Needed 20,000 times a year, this mount holds the front cemented doublet of a microscope objective on the axis of a 16 H7 bore, at 5 to 40 C. Its datum is the face that meets a stop ring with a 13.4 mm opening, 0.8 mm thick; a spacer, 13.5 mm inside and 15.8 mm outside, presses on it 5.4 mm behind, and nothing may reach more than 1.0 mm ahead. The doublet is 10.98 mm across (+0/−0.02), with a flat ring outside 9.8 mm round its hollow front that must lie 0.2 mm ahead of the datum; its first lens is 2.2 mm thick at the edge, the whole edge is 3.5 mm long, the rear bulges to 4.8 mm behind the ring, light fills 7.2 mm of that front, and a damp swab pushes the glass rearward with under 1 N.

Centring decides the making: outside, lens pocket and seat are turned in one chucking from brass C360. The outside is a close sliding fit, 15.99 mm in the 16 mm bore.

The lens loads from behind on to a 9.8 mm seat. An 11 mm H7 pocket, 1.5 mm deep, touches only the first lens, so the cemented joint stays free. Behind it the bore opens by 0.4 mm a side as a well for black, elastic adhesive. That bond takes the swab's push, about 1 N / (π × 11 × 2) = 0.014 MPa, and no clamp bears on glass.

The seat lies ahead of the stop face, so a nose 12.8 mm across and 0.8 mm long carries it through the stop ring with 0.3 mm to spare a side. The glass ends 0.8 mm inside the rear face, safe from the spacer. The inside is painted black, except where the lens seats and bonds.

The part in OpenSCAD (millimetres):

```openscad
// Front cell, front end up. z = 0 is its rear face; the face that meets the stop ring is at z = 5.4.

$fn = 96;

eps = 0.01;

EDGE = 0.2;  // edge break; it clears the turning tools' nose radius
BORE_D = 16;
FRONT_POCKET_D = 11;
POCKET_L = 1.5;
WELL_W = 0.4;  // well for a black, elastic adhesive round the rest of a doublet's edge
FRONT_CELL_D = BORE_D - 0.01;  // h6
FRONT_LIP_T = 0.6;
FRONT_CLEAR_D = 9.8;
RIM_CHAMFER = 0.4;
FRONT_CELL_L = 5.4;
NOSE_D = 12.8;
NOSE_L = 0.8;
FRONT_SEAT = FRONT_CELL_L + NOSE_L - FRONT_LIP_T;

top = FRONT_CELL_L + NOSE_L;

// A turned solid through these [diameter, height] points.
module turned(points) {
    rotate_extrude()
        polygon(concat(
            [[0, points[0][1]]],
            [for (p = points) [p[0] / 2, p[1]]],
            [[0, points[len(points) - 1][1]]]
        ));
}

// From a cell's rear face: the adhesive well, a lead-in, the pocket and its seat.
function lens_pocket(d, seat) =
    let (well_d = d + 2 * WELL_W, pocket_z = seat - POCKET_L)
    [
        [well_d + 2 * EDGE, -eps],
        [well_d + 2 * EDGE, 0],
        [well_d, EDGE],
        [well_d, pocket_z - WELL_W],
        [d, pocket_z],
        [d, seat]
    ];

difference() {
    // Body and nose
    turned([
        [FRONT_CELL_D - 2 * EDGE, 0],
        [FRONT_CELL_D, EDGE],
        [FRONT_CELL_D, FRONT_CELL_L - EDGE],
        [FRONT_CELL_D - 2 * EDGE, FRONT_CELL_L],
        [NOSE_D, FRONT_CELL_L],
        [NOSE_D, top - EDGE],
        [NOSE_D - 2 * EDGE, top]
    ]);

    // Lens pocket, then the clear opening through the lip
    turned(concat(lens_pocket(FRONT_POCKET_D, FRONT_SEAT), [
        [FRONT_CLEAR_D, FRONT_SEAT],
        [FRONT_CLEAR_D, top - RIM_CHAMFER],
        [FRONT_CLEAR_D + 2 * RIM_CHAMFER, top],
        [FRONT_CLEAR_D + 2 * RIM_CHAMFER, top + eps]
    ]));
}
```
